We need the lower half of a display arm: a forearm that stands on a bench and carries a hand wearing a sensor glove.

Datum: centre of the foot on the bench, Z up.
- The hand is glued on at Z 178, within 1 mm of the centre line. Its joint face and socket lean 10° toward the palm. The socket is an oval of 44 × 30 mm, 12 deep; the wrist round it is about 56 × 41 mm.
- A 20 mm strap goes round the arm at about Z 143, drawn with 15 N.
- The foot must stay within 150 × 150 mm and stand free. For pressing tests it is held by three 5 mm screws from below.
- Worst load: 20 N at a fingertip, acting 197 mm from the joint.

It is seen from all sides, indoors. We make ten a year, without tooling.

Ten free-form arms don't justify a mould, so this is sintered PA12, painted. Powder also allows a closed hollow without supports. The wall is 3 mm, thickening toward the foot where the outside flares.

The foot spreads to 128 × 120 mm with a 4 mm floor and a 2 mm upright rim. Three bosses, 12 mm across and 14 high, stand on a 62 mm circle. Their 4 mm pilot holes let 5 mm screws cut their own threads.

The spigot is an oval of 43.4 × 29.4 mm, which leaves 0.3 mm for glue all round. It is 11 long in a 12 deep socket, so the joint faces meet first, and its end is chamfered to enter. It is bored to 38 × 24 mm. At 20 N × 197 mm it sees about 2 MPa.

That bore and a 36 mm hole in the floor let the powder out at both ends. A fine raised seam runs down each side.

CAD program (CadQuery, mm):

```python
"""Forearm. Hollow, on a flared foot with a floor and a rim, with the spigot for the hand.

Z is 0 on the bench, as in the brief, but the foot's centre lies at X -1, Y -2. The palm's side is +Y.
"""

import math
from itertools import accumulate
import cadquery as cq

LEAN = 10  # the sections of upper forearm and hand are tilted so far toward the palm
LEAD_IN, GLUE_GAP = 0.4, 0.3
ARM = [
    (0, -1, -2, 64, 60, 2.1, 0),  # rim of the foot
    (6, -1, -2, 59, 53, 2.1, 0),
    (14, -1, -2, 50, 43, 2.1, 0),
    (24, -1, -2, 45, 39, 2.1, 0),
    (35, -1.5, -2, 42, 37, 2.1, 0),
    (50, -2, -3, 41, 35.5, 2.1, 0),
    (72, -2, -4, 40.5, 33.5, 2.1, 2),
    (100, -2, -5, 37, 31.5, 2.2, 6),
    (127, -2, -6, 34, 28.8, 2.3, LEAN),
    (153, -2, -4, 31.5, 24.5, 2.3, LEAN),
    (168, -2, -3, 29, 21.5, 2.3, LEAN),
    (181, -1.5, -2.5, 28.5, 21, 2.3, LEAN),
    (192, -1, -2, 30, 21, 2.4, LEAN),
    (204, 1.5, 0, 33.5, 20, 2.4, LEAN),
    (222, 4, 2, 37.5, 19, 2.4, LEAN),
    (241, 5, 4, 37.5, 18, 2.5, LEAN),
    (263, 6, 6.5, 37.5, 16.5, 2.7, LEAN),
    (281, 8, 9, 37.5, 14.5, 3, LEAN),
    (293, 9, 11, 38.5, 13, 3.2, LEAN),
    (302, 10, 13, 39, 12, 3.4, LEAN),
]
ARM_WALL = 3
FLARE_H, FLARE_WALL = 30, 4  # under this height the wall slants into the foot, and the hollow stands back by up to so much more
SOLE, SOLE_HOLE = 4, 36  # the foot's floor, and the hole that lets the powder out
RIM_H = 2  # the flare ends on an upright rim
FIX_PCD, FIX_D, FIX_BOSS, FIX_H = 62, 4, 12, 14  # three pilot holes for 5 mm screws from under a bench or plinth
RIDGE_R, RIDGE_AT, RIDGE_TO = 0.6, 12, 160  # the seam down both sides of the forearm: radius, degrees round from the thumb's side, height
WRIST_Z, SPIGOT, SPIGOT_L = 178, (22, 15), 12  # the hand is glued onto an oval spigot under the cuff
DIGITS = {
    "little": [(301, -21, 16, 8.5, 10), (318, -23.5, 19.5, 8.5, 9), (337, -25.5, 25, 8, 9), (354, -27.5, 31, 8, 8.5), (360, -28, 34, 8, 8)],
    "ring": [(302, -2.5, 12.5, 9.5, 11), (321, -3, 17, 10, 11), (344, -3, 25, 10, 10), (366, -4.5, 33, 8.5, 8.5), (383, -7, 40, 7, 7)],
    "middle": [(302, 17.5, 12, 10, 11), (319, 19.5, 16, 9.5, 10), (341, 22, 24.5, 9.5, 9.5), (361, 25, 34.5, 9.5, 9.5), (379, 27.5, 43.5, 8.5, 8), (389.5, 29, 50.5, 7.5, 6.5)],
    "index": [(302, 38, 13.5, 10, 11), (319, 42.5, 20.5, 9.5, 10), (338, 46.5, 33, 9.5, 9), (357, 49, 46, 8.5, 7.5), (369, 49.5, 55, 7.5, 6.5)],
}
FINGERS = ("little", "ring", "middle", "index")
FULL = 2.4
VALLEY, WEB = 24, 7  # length and sharpness of the valleys between the knuckles
ROUND = 96  # points round a section of the arm
CLOTH = 0.6


def between(rows, z):
    """The row at z, on curves that pass through the given rows and never overshoot them."""
    k = min(max(sum(r[0] <= z for r in rows) - 1, 0), len(rows) - 2)
    rate = lambda j: [(v - u) / (rows[j + 1][0] - rows[j][0]) for u, v in zip(rows[j], rows[j + 1])]
    slope = lambda j: [2 * p * q / (p + q) if p * q > 0 else 0 for p, q in zip(rate(max(j - 1, 0)), rate(min(j, len(rows) - 2)))]
    h = rows[k + 1][0] - rows[k][0]
    t = (z - rows[k][0]) / h
    if not 0 <= t <= 1:
        return [u + (v - u) * t for u, v in zip(rows[k], rows[k + 1])]
    return [(1 + 2 * t) * (1 - t) ** 2 * u + t * (1 - t) ** 2 * h * p + t * t * (3 - 2 * t) * v + t * t * (t - 1) * h * q
            for u, v, p, q in zip(rows[k], rows[k + 1], slope(k), slope(k + 1))]


def steps(first, last, count):
    return [first + (last - first) * k / count for k in range(count + 1)]


def ease(t):
    t = min(max(t, 0), 1)
    return t * t * (3 - 2 * t)


def oval(a, b, full, angle):
    """A point of an oval of half sizes a and b; full is 2 for an ellipse, more for a squarer one."""
    c, s = math.cos(math.radians(angle)), math.sin(math.radians(angle))
    r = (abs(c) ** full + abs(s) ** full) ** (-1 / full)
    return cq.Vector(a * r * c, b * r * s, 0)


def oval_line(a, b, full):
    """Evenly spaced points round an oval."""
    fine = [oval(a, b, full, 2 * k) for k in range(181)]
    run = [0, *accumulate((q - p).Length for p, q in zip(fine, fine[1:]))]
    rows = [(s, p.x, p.y) for s, p in zip(run, fine)]
    return [cq.Vector(*between(rows, s)[1:], 0) for s in steps(0, run[-1], ROUND)[:-1]]


def section_wire(plane, line):
    """A back half and a palm half, which meet at the side seams."""
    points, half = [plane.toWorldCoords(p) for p in line + line[:2]], ROUND // 2
    way = lambda k: (points[k + 1] - points[(k - 1) % ROUND]) * 0.5
    return cq.Wire.assembleEdges([
        cq.Edge.makeSpline(points[k:k + half + 1], tangents=[way(k), way(k + half)], parameters=list(range(half + 1)), scale=False)
        for k in (0, half)
    ])


def arm_plane(z):
    _, x, y, _, _, _, lean = between(ARM, z)
    lean = math.radians(lean)
    return cq.Plane(origin=(x, y, z), xDir=(1, 0, 0), normal=(0, math.sin(lean), math.cos(lean)))


KNUCKLES = arm_plane(ARM[-1][0])
WRIST = arm_plane(WRIST_Z)


def spine(name, z):
    return cq.Vector(*between(DIGITS[name], z)[1:3], z)


def drawn_in(line, plane, drop, inset):
    """The line, drawn in round the bones of the four fingers at drop below their roots."""
    bones = []
    for name in FINGERS:
        root = DIGITS[name][0][0]
        z = root - drop
        # a finger starts in the plane of the knuckles
        origin = spine(name, z) - KNUCKLES.zDir * KNUCKLES.toLocalCoords(spine(name, root)).z
        centre = plane.toLocalCoords(origin)
        bones.append((centre.x, centre.y, *(v - inset + 0.15 for v in between(DIGITS[name], z)[3:])))
    inside = lambda p: sum(math.exp(WEB * (1 - (abs((p.x - x) / a) ** FULL + abs((p.y - y) / b) ** FULL) ** (1 / FULL))) for x, y, a, b in bones) > 1
    for p in line:
        core, reach = cq.Vector(*between(bones, min(max(p.x, bones[0][0]), bones[-1][0]))[:2], 0), 0
        for k in range(14):
            reach += 2 ** -k * inside(core + (p - core) * (reach + 2 ** -k))
        yield core + (p - core) * reach


def arm_skin(inset=0):
    """Foot, forearm and palm as one body, which rises into the four knuckles."""
    top, sections = ARM[-1][0], []
    for z in [*steps(0, 30, 6)[:-1], *steps(30, top - VALLEY, 28)[:-1], *steps(top - VALLEY, top, 5)]:
        a, b, full = between(ARM, z)[3:6]
        line, plane, near = oval_line(a - inset, b - inset, full), arm_plane(z), 1 - ease((top - z) / VALLEY)
        if near:
            line = [p + (q - p) * near for p, q in zip(line, drawn_in(line, plane, top - z, inset))]
        lowered = cq.Plane(plane.origin - plane.zDir * (inset * near), plane.xDir, plane.zDir)
        sections.append(section_wire(lowered, line))
    return cq.Solid.makeLoft(sections)


def arm_oval(z, grow):
    """The arm's section at z, grown all round."""
    a, b, full = between(ARM, z)[3:6]
    return section_wire(arm_plane(z), oval_line(a + grow, b + grow, full))


def arm_room(first, last):
    wall = lambda z: ARM_WALL + FLARE_WALL * ease(1 - z / FLARE_H)
    return cq.Solid.makeLoft([arm_oval(z, -CLOTH - wall(z)) for z in steps(first, last, round((last - first) / 6))])


def cord(points, radius):
    """A round bead through points."""
    line = cq.Edge.makeSpline(points)
    return cq.Solid.sweep(cq.Wire.makeCircle(radius, line.startPoint(), line.tangentAt(0)), [], line)


def ridge(angle):
    rows = [between(ARM, z) for z in steps(SOLE, RIDGE_TO, 26)]
    return cord([arm_plane(z).toWorldCoords(oval(a - CLOTH - RIDGE_R / 3, b - CLOTH - RIDGE_R / 3, full, angle)) for z, _, _, a, b, full, _ in rows], RIDGE_R)


rim = cq.Solid.extrudeLinear(arm_oval(0, 0), [], cq.Vector(0, 0, RIM_H))
above_wrist = cq.Workplane(WRIST).rect(300, 300).extrude(200)
forearm = cq.Workplane(obj=arm_skin(CLOTH)).cut(above_wrist)
for turn in (0, 180):
    forearm = forearm.union(cq.Workplane(obj=ridge(RIDGE_AT + turn)))
forearm = (
    forearm
    .union(cq.Workplane(obj=rim))
    .cut(cq.Workplane(obj=arm_room(SOLE, WRIST_Z - ARM_WALL)))
)

# It stands free for show. To press a pad one-handed, the foot is screwed down: 20 N at a fingertip pulls 70 N on a screw.
foot = arm_plane(0)
forearm = (
    forearm
    .union(cq.Workplane(foot).polarArray(FIX_PCD / 2, 0, 360, 3).circle(FIX_BOSS / 2).extrude(FIX_H))
    .cut(cq.Workplane(foot).polarArray(FIX_PCD / 2, 0, 360, 3).circle(FIX_D / 2).extrude(FIX_H))
    .cut(cq.Workplane(foot).circle(SOLE_HOLE / 2).extrude(FIX_H))
)

spigot = (
    cq.Workplane(WRIST)
    .ellipse(*(v - GLUE_GAP for v in SPIGOT))
    .extrude(SPIGOT_L - 1)
    .faces(">Z")
    .edges()
    .chamfer(2 * LEAD_IN)
)
bore = cq.Workplane(WRIST).ellipse(*(v - ARM_WALL for v in SPIGOT)).extrude(SPIGOT_L, both=True)

result = forearm.union(spigot).cut(bore)
```
